- Two of these rings end the stroke of a small air cylinder, one at each end: 4,000 a year.
- Datum: the ring's seat face and the cylinder axis.
- Place 1: pushed onto a 3 mm rod, which tapers to 2.8 mm over the last 0.4 mm before a 5.6 mm flange; the ring seats on the flange. It travels with the rod and must not slip off.
- Place 2: on a fixed stud with a 2.8 mm neck, 0.8 mm long, then a 3.4 mm head that ends at 1.3 mm.
- In both places the opposing face meets the ring 2.5 mm from its seat; this sets the stroke.
- The cylinder bore around it is 6.5 mm for 2 mm from the opposing face in place 1, and for 1.5 mm from the seat in place 2. Beyond that it tapers to 6 mm over 0.4 mm.
- Each blow is 0.008 J with up to 28 N of air thrust behind it, twice a second. The ring may give up to 1 mm.
- Air must get past the struck face when the stroke reverses.

One shape has to grip a rod and snap over a stud. A bead, 2.8 mm in bore and 0.8 mm thick, does both: half of its thickness is 0.2 mm tight on the full 3 mm of the rod, and it fills the stud's neck. Above it the bore opens to 3.6 mm and clears the stud's head.

The working ring is 5.5 mm outside, 13.6 mm² in section and 2.5 mm thick. In polyurethane of 90 Shore A I estimate 130 N/mm. The blow then squeezes it 0.63 mm: ½ × 130 × 0.63² = 26 Nmm, which equals 8 Nmm of impact plus 28 N × 0.63 mm of thrust. Polyurethane keeps its volume, so at 1.87 mm thick the ring swells to about 5.5 × √(2.5 / 1.87) = 6.4 mm outside. That is more than the 6 mm bore, but by then the ring lies in the 6.5 mm part; only in place 2 does its struck edge reach into the taper, where it may rub.

A notch 0.8 mm wide and 0.3 mm deep crosses the struck face, so air passes while the ring is pressed shut. TPU is injection moulded; the bore only widens toward the struck face, so the core draws straight out. Fatigue life is still to be tested.

The model, in CadQuery:

```python
"""Buffer. Origin on its seat; the notched face takes the blow."""

import cadquery as cq

BUFFER_D, BUFFER_BORE, BUFFER_T = 5.5, 3.6, 2.5
BEAD_D, BEAD_T, BUFFER_NOTCH = 2.8, 0.8, (0.8, 0.3)  # the bead grips the rod or snaps over the stud; the notch lets air past

buffer = (
    cq.Workplane("XY")
    .circle(BUFFER_D / 2)
    .extrude(BUFFER_T)
    .faces(">Z")
    .workplane()
    .cboreHole(BEAD_D, BUFFER_BORE, BUFFER_T - BEAD_T)
)

notch_width, notch_depth = BUFFER_NOTCH
buffer = (
    buffer.faces(">Z")
    .workplane(origin=(0, 0, BUFFER_T))
    .rect(2 * BUFFER_D, notch_width)
    .cutBlind(-notch_depth)
)

result = buffer
```
